We need a retainer for the inner ring of a small ball bearing in a camera slider's drive, 4,000 a year.

The bearing is 5 x 9 x 3 mm and sits near the end of a 5 mm steel journal. At assembly its inner ring is pressed along the journal against a gauge until the end play is gone. Your part must then keep it exactly there, and fitting it must not push the ring any further.

Take the ring's outer face as datum. The journal goes on for 1.8 mm, the last 0.3 mm of it chamfered. The motor's fixed face stands at 2.3 mm. The inner ring is about 6 mm across; the bearing's shield, which must not be rubbed, lies 0.25 mm recessed, and the outer ring's face begins at 7.9 mm.

A shove on the camera sends up to 64 N of thrust into the part. It turns at up to 900 rpm, close to grease.

A press fit or a thread could shift the ring after it has been gauged. So this is a plain ring that slides on freely and is bonded with retaining compound.

The bore is 5.1 mm, which leaves a bond gap of 0.05 mm all round. Over the 1.5 mm of unchamfered journal the bond covers 3.14 x 5 x 1.5 = 24 mm², and 64 N loads it with 2.7 MPa, well within such a compound.

The outside is 6.5 mm. That covers the inner ring's face and stays 0.7 mm inside the outer ring. It also reaches 0.25 mm over the shield, which it clears only by the 0.25 mm recess. Compound squeezed out there could seize the bearing, so it goes thinly into the collar's bore, not onto the journal: the journal then pushes any excess to the motor's end, where it is wiped off before the motor is fitted. At 1.8 mm long, the collar uses the whole journal and ends 0.5 mm short of the motor.

Stainless 303 doesn't rust and needs no finish. The collar is drilled and parted straight off the bar, with no second set-up.

The model, in OpenSCAD:

```openscad
// Worm collar. Bonded behind the bearing, whose inner ring is pressed on against a gauge until the end play is gone.
//
// WORM_START (the journal's end) and WORM_BEARING_ZS (this bearing's outer face, then a second bearing's) are measured
// from the motor's mounting face, 3.8 mm from the brief's datum. The collar itself starts at z = 0 and is the same both ways up.

$fn = 96;

WORM_JOURNAL = 5;
WORM_BEARING_ZS = [3.8, 9.2];
WORM_START = 2;
WORM_COLLAR = [WORM_JOURNAL + 0.1, 6.5, WORM_BEARING_ZS[0] - WORM_START];
eps = 0.01;

module ring(bore, d, height) {
    difference() {
        cylinder(d = d, h = height);
        translate([0, 0, -eps])
            cylinder(d = bore, h = height + 2 * eps);
    }
}

ring(WORM_COLLAR[0], WORM_COLLAR[1], WORM_COLLAR[2]);
```
